A pipe-welding frame has two upright end plates, 804 mm apart, joined at the bottom by two rails whose centres are 165.5 mm above the floor. Please design a third member that joins the plates higher up at the rear, so that they cannot lean. It is welded to both, on a line 222 mm behind the pipe axis and 335 mm above the floor.

When a long pipe is dragged over the ground, up to 1,000 N acts on the wheel end plate along the pipe, about 435 mm above the floor. Assume that this member and the rails alone hold the plate upright.

Clamps travel past and leave 20 mm round the member's line. The plates end 16 mm behind that line. Expect rain, mud and knocks. 400 a year.

The drag acts 270 mm above the rails, and this member lies 170 mm above them. It therefore takes 1,000 · 270/170 = 1.6 kN along its length, as push or pull.

A round tube of 25 mm with a 2 mm wall has 144 mm² of section, so the stress is 11 N/mm². Over 804 mm it would buckle only at about 30 kN, even with hinged ends. S235 is ample and easy to weld.

At 12.5 mm in radius it stays 7.5 mm inside the space that the clamps leave, and 3.5 mm of plate remains behind it for the weld.

It is cut square from stock tube and powder-coated with the welded frame. The plates seal both ends, so a 3 mm hole in the middle of the underside lets hot gas out during welding and water out later.

The model, in FreeCAD:

```python
"""Back tube. Its origin is on its own axis, midway between the plates; z runs along it, y points up and x to the rear."""

import FreeCAD as App
import Part
from FreeCAD import Vector

SPAN = 804  # between the end plates
TUBE_D, TUBE_WALL = 25, 2  # outside diameter and wall
VENT_D = 3  # in the underside, as the ends are welded shut


def ring(bore, outside, length, start=0):
    base = Vector(0, 0, start)
    piece = Part.makeCylinder(outside / 2, length, base)
    return piece.cut(Part.makeCylinder(bore / 2, length, base))


tube = ring(TUBE_D - 2 * TUBE_WALL, TUBE_D, SPAN, -SPAN / 2)
# from the axis out through the wall on the -y side
vent = Part.makeCylinder(VENT_D / 2, TUBE_D, Vector(0, 0, 0), Vector(0, -1, 0))
tube = tube.cut(vent)

result = tube
Part.show(result)
```
